- Damps the rattle and hum of a small motor held in a plastic housing.
- Two per tool, one above and one below the motor: 400,000 a year.
- Datum is the motor's axis. The can has a flat 9 mm from it, 10.8 mm wide.
- Over the flat, the housing's inner wall is a curve of 11.25 mm radius about the same axis.
- Two cross ribs bound the space lengthwise, 13.7 mm apart. Each has an opening for air over the middle of the flat, 4.8 mm wide and 1.5 mm high.
- Warm air has to pass along the flat, so it must not be blocked.
- The can gets hot over a half-hour run. The part carries no bit load, since the ribs hold the motor.
- It must stay put while the housing is closed over it.

The gap between flat and wall is 11.25 - 9 = 2.25 mm at the middle. A foam block 3 mm thick is squeezed there by 0.75 mm, a quarter of its height, so it stays in touch with both sides and absorbs vibration without pushing the motor out of its ribs.

It is 10 mm long, which leaves nearly 2 mm to each rib. Air from the ribs' openings turns there to get round the pad, which is wider than an opening and would close it if it touched the rib. So the pad is placed by hand midway along the can, to within 1 mm. At 6 mm wide it leaves 2.4 mm of the flat free on each side for air.

The curve of the wall needs no shaping, because the foam gives a little more at its edges. The pad can therefore be die-cut from adhesive-backed sheet of one thickness, and it sticks to the can during assembly. Corners of 1 mm radius suit the steel-rule die. How the foam ages against the hot can is to be tested.

CAD program (CadQuery, mm):

```python
"""Motor pad, not squeezed. X runs along the motor; Z0 is the face that sticks to the can's flat, 9 mm from the motor's axis."""

import cadquery as cq

MOTOR_PAD = (10, 6, 3)
PAD_CORNER = 1


def pad(length, width, thickness):
    return (
        cq.Workplane("XY")
        .box(length, width, thickness, centered=(True, True, False))
        .edges("|Z")
        .fillet(PAD_CORNER)
    )


result = pad(*MOTOR_PAD)
```
